- Three of these support an ABS bottle tray on a flat steel deck, so 1,800 are needed a year.
- The tray's floor slopes by 1°. Measured from the foot of the tray's rear wall, its underside is 7.6 mm above the deck at 0 and rises towards the front. The tray's brim reaches about 17 mm further back.
- A sump hangs down to the deck over the first 27 mm at the back. At the front, the underside stays flat up to 322 mm.
- Each bearer is cemented to the tray and only rests on the deck.
- Load: bottles weighing 100 N in all, which may stand mostly over one bearer.
- Spilled buffer or cleaning liquid may reach it.

The floor slopes and the deck is level, so the support is a long wedge. I cut it on the router from 8 mm ABS sheet; a laser would melt the edges, could set them alight and gives off toxic fumes from ABS, hydrogen cyanide among them. The slope is then just a line in the outline, and 1,800 a year need no tool. It is also the tray's own material, so one cement bonds both faces.

The wedge starts 34 mm from the foot of the tray's rear wall, which clears the sump by about 7 mm, and ends at 314 mm, before the floor curves up. Its height grows from 7.9 to 12.8 mm. That is 0.3 mm less than the space available, and the cement fills the gap and evens out the formed floor.

Strength doesn't set the size. All 100 N on one bearer is 100 / (8 × 280) = 0.04 MPa. The 8 mm thickness lets it stand on edge while the cement sets.

CAD program (build123d, mm):

```python
"""Tray bearer. A wedge that is cemented under the tray's floor and stands on the deck.

It is drawn lying on its side. The sketch's x (y, y0 and y1 in the code) runs forwards from the tray's middle,
which is 164 mm in front of the foot of the tray's rear wall; the sketch's y is the height above the deck.
"""

from math import radians, tan
from build123d import *

TRAY = (470, 328, 43)
FLOOR_UP = 7.6
FALL = 1
BEARER_Y = (-130, 150)
BEARER_T = 8
BEARER_GAP = 0.3


def tray_floor(y):
    """The height of the floor's underside."""
    return FLOOR_UP + (y + TRAY[1] / 2) * tan(radians(FALL))


y0, y1 = BEARER_Y
with BuildPart() as bearer:
    with BuildSketch():
        Polygon((y0, 0), (y1, 0), (y1, tray_floor(y1) - BEARER_GAP), (y0, tray_floor(y0) - BEARER_GAP), align=None)
    extrude(amount=BEARER_T)

result = bearer.part
```
